Our subsea jaws travel in crates with their hydraulic end exposed. Design something that keeps this end clean and unmarked, and that deck crew can pull off by hand.

Measure from the jaw's flat mounting face. A round spigot, 44.96 mm across, stands out of it, with an O-ring that swells to about 46 mm. Beyond the spigot a piston of 41.7 mm can slide out as far as 52.3 mm from the face. A 5 mm dowel stands 4.5 mm proud of the face, 45 mm from the centre. There is no oil pressure, only knocks, grease and salt air. One goes with each jaw, 30 a year.

The O-ring already on the spigot can hold the cap, so no screws or clips are needed. A 45.2 mm bore slides over the steel and squeezes the ring. A small cone at the mouth leads the ring in.

Black acetal is soft enough not to mark the spigot or piston, and it shrugs off oil and salt water. At this volume it is turned and bored from bar, with no mould to pay for.

The bore is 53 mm deep, so the piston stays 0.7 mm clear of the bottom even when fully out. A 3 mm hole in the end lets air escape as the cap goes on and lets it in as the cap comes off; it needs tape over it in the crate. The outside is 67 mm, which leaves walls of nearly 11 mm against knocks and passes the dowel with 9 mm to spare. The closed end is rounded to 6 mm.

The model, in OpenSCAD:

```openscad
// Transport cap. Origin in its mouth.

$fn = 180;

LEAD_IN = 20; // cones that a seal passes
EDGE = 0.5;
SPIGOT_LEAD = 1.5;
CAP_D = 67;
CAP_L = 55;
CAP_R = 6;
CAP_BORE = 45.2; // clear of the piston over its whole stroke
CAP_DEPTH = 53;
CAP_VENT_D = 3;
TAPER = tan(LEAD_IN);

r = CAP_D / 2;
bore = CAP_BORE / 2;

// Half section: radius along x, cap axis along y
module section() {
    steps = 24;
    polygon(concat(
        [
            [bore + SPIGOT_LEAD * TAPER, 0],
            [bore, SPIGOT_LEAD],
            [bore, CAP_DEPTH],
            [CAP_VENT_D / 2, CAP_DEPTH],
            [CAP_VENT_D / 2, CAP_L]
        ],
        [
            for (i = [0 : steps])
                let (a = 90 * (1 - i / steps))
                [r - CAP_R + CAP_R * cos(a), CAP_L - CAP_R + CAP_R * sin(a)]
        ],
        [
            [r, EDGE],
            [r - EDGE, 0]
        ]
    ));
}

module cap() {
    rotate([0, 90, 0])
        rotate_extrude()
            section();
}

cap();
```
